Design the outlet through which a fraction collector drops solvent into test tubes.

Datum: top of the 1.5 mm steel shelf that carries the outlet block; heights in mm.

- The plastic block stands on the shelf. From below it has a 4.6 mm recess up to 0.7, then a 3.00 mm bore up to 3.5, fed from above by a 1.5 mm passage.
- The shelf has a slot 3.4 wide under the bore. The block is set along the slot once a year.
- A cover's lower edge is 9.5 below the datum. Drops must leave below it.
- Tube mouths are 36.5 below the datum.
- Flow is up to 300 mL/min of organic solvent, at almost no pressure.
- The outlet must not fall out or carry a large hanging drop.
- 800 a year.

Turned 316 resists the solvents and can be made with a thin, clean lip. The tip is 11.5 mm below the shelf's top, 2 mm past the cover's edge and well clear of the tubes.

A 1.6 mm bore runs right through. At 300 mL/min the liquid leaves at 5,000 mm³/s / 2.0 mm² = 2.5 m/s. Over the last 3.5 mm the outside tapers from 3.03 to 2.2 mm. That leaves a 0.3 mm lip, so a drop hangs from a small edge.

The 3.03 mm shank is a press fit in the block's 3.00 mm bore, with a tapered end to start it. A press fit in plastic may relax, so I add a collar, 4.5 mm across and 0.7 mm thick. It fills the block's recess and is shut in by the shelf, whose 3.4 mm slot it can't pass. The part is passivated.

The model, in build123d:

```python
"""Drop nozzle. Its collar is shut in between the plastic block and the shelf."""

from build123d import *

ADD = Mode.ADD


def outline_sketch(plane, outline):
    """A polygon; a third number rounds that corner."""
    with BuildSketch(plane) as sketch:
        Polygon(*[p[:2] for p in outline], align=None)
        for radius in sorted({p[2] for p in outline if len(p) > 2 and p[2]}):
            corners = [Vector(p[:2]) for p in outline if p[2:] == (radius,)]
            fillet([v for v in sketch.vertices() if any((Vector(v) - c).length < 1e-5 for c in corners)], radius)
    return sketch.sketch


def turned(profile, mode=ADD):
    """A section of (diameter, z) points, turned about z."""
    revolve(outline_sketch(Plane.XZ, [(d / 2, z) for d, z in profile]), Axis.Z, mode=mode)


with BuildPart() as nozzle:
    turned([(1.6, -11.5), (2.2, -11.5), (3.03, -8), (3.03, 0), (4.5, 0), (4.5, 0.7), (3.03, 0.7), (3.03, 3), (2.6, 3.5), (1.6, 3.5)])

result = nozzle.part
```
